The converter of an ultrasonic probe sits in an upright aluminium can. This part closes the can's top and carries the cable socket.

- Can: 75 mm outside. Its bore is 70 mm for the top 8 mm, then steps in to 68 mm. Two countersunk M3 holes pass its wall on opposite sides, 4 mm below the top, and their screws reach 5.7 mm inside the 70 mm bore.
- Socket, in the centre: M16 × 1 thread, 8 mm long behind a 19 mm flange that lies on top. Its nut is 3 mm thick and 19 mm across flats.
- Underneath, hold an earth wire's M3 ring, and a thermostat that must feel this part's temperature. The thermostat is 7 mm wide and reaches 4 mm to one side of its M3 screw and 19 mm to the other.
- Someone may lift the 14 N converter by its cable.
- Earth path below 0.1 ohm.
- The top is wiped with ethanol. 1,500 a year; the maker has lathes.

A round lid that must conduct both heat and earth current is a turned aluminium disc. I take 6061, anodised against wiping, with the earth contact masked.

It is 69.85 mm across, for 0.15 mm of play in the can, and 8 mm thick, so it rests on the can's step and ends flush. That thickness also leaves 2.5 mm of metal above and below the two M3 threads in its rim. They are 7 mm deep, and the screws use about 5.6.

The socket's 8 mm of thread less a 3 mm nut leaves 5 mm for the panel. A recess underneath, 28 mm wide and 4 mm deep, thins the centre to 4 mm and gives a box spanner 3 mm round the nut's corners.

The earth and thermostat threads lie 24 mm off the centre line, on flat metal outside the recess. The thermostat's is shifted 8 mm sideways, which centres its long body inside the can. Both are blind, so the top has no hole but the socket's.

The model, in CadQuery:

```python
"""Cap."""

import math

import cadquery as cq

CAP_D = 70
CAP_T = 8
CAP_HOLE, CAP_RECESS, CAP_WEB, CAP_EARTH, CAP_GUARD, CAP_TAP = 16.25, 28, 4, (0, 24), (-8, -24), (3, 0.5, 5)
CAP_SCREWS = (30, 210)
RIM_TAP = (3, 0.5, 7)


def tapped(place, d, pitch, depth):
    """A blind thread along the place's z, drilled three pitches deeper."""
    thread = cq.Workplane(place).circle(d / 2).extrude(depth)
    drill = cq.Workplane(place).circle((d - pitch) / 2).extrude(depth + 3 * pitch)
    return thread.union(drill)


def radial(turn, z, r):
    """A place on a round of radius r, with its z pointing in."""
    x, y = math.cos(math.radians(turn)), math.sin(math.radians(turn))
    return cq.Plane(origin=(r * x, r * y, z), xDir=(0, 0, 1), normal=(-x, -y, 0))


result = (
    cq.Workplane("XY")
    .circle((CAP_D - 0.15) / 2)
    .extrude(CAP_T)
    .faces("<Z")
    .edges()
    .chamfer(0.6)
    .faces(">Z")
    .workplane()
    .hole(CAP_HOLE)
    .faces("<Z")
    .workplane()
    .hole(CAP_RECESS, CAP_T - CAP_WEB)
)
for x, y in (CAP_EARTH, CAP_GUARD):
    result = result.cut(tapped(cq.Plane.named("XY", origin=(x, y, 0)), *CAP_TAP))
for turn in CAP_SCREWS:
    result = result.cut(tapped(radial(turn, CAP_T / 2, CAP_D / 2), *RIM_TAP))
```
